- Passes the clamp of an axle nut to the outer wheel bearing of an orchard robot's steered wheel.
- Bearing: 6004, bore 20 mm, outside 42. Only its inner ring may be touched; that ring is about 27 mm across at its face.
- The 20 mm seat of the stub axle stands 2 mm out of the bearing. Then comes a 4 mm undercut, and then an M16 thread.
- The nut is an M16 lock nut, 24 mm across flats.
- In a turn the wheel pushes along the axle with up to 0.7 kN, on top of the nut's clamp.
- It sits under a dust cap, where some damp must be expected.
- 50 a year.

An M16 nut can't clamp this bearing by itself: it would run up against the 20 mm seat, which stands 2 mm proud, and leave the inner ring loose. So the part is a thick ring that slips over the seat.

I make it 4 mm thick. Two millimetres bridge the seat's end and two remain, so the nut always pulls on the bearing and never on the shoulder. The bore is 20.2 mm, free on the seat and still centred by it. The outside is 26 mm, a little under the inner ring's 27, so it keeps off the seal and the outer ring.

The nut's face is chamfered to about 22.5 mm across, and the washer's begins at 20.8, outside the bore's broken edge. So the nut bears on π × (11.25² - 10.4²) = 58 mm², and 0.7 kN on that is 12 MPa. The clamp weighs more: tightened with 16 N m above its running torque, the nut pulls with about 16 / (0.2 × 0.016) = 5000 N. Together they make 5700 / 58 = 98 MPa, about half of the 190 MPa at which 303 may yield. The usual full torque of an M16, some 200 N m, would crush the washer, so the 16 N m must stand on the assembly drawing.

Turned from 303 bar, bored, parted off and faced, it comes out with parallel faces and needs no coating that could wear off and loosen the clamp. The edges are broken by 0.3 mm.

The model, in CadQuery:

```python
"""Hub washer."""

import cadquery as cq

HUB_BEARING = (20, 42, 12)

bore = HUB_BEARING[0] + 0.2
d = 26
z1 = 4
edge = 0.3

ring = (
    cq.Workplane("XY")
    .circle(d / 2)
    .circle(bore / 2)
    .extrude(z1)
    .edges("%CIRCLE")
    .chamfer(edge)
)

result = ring
```
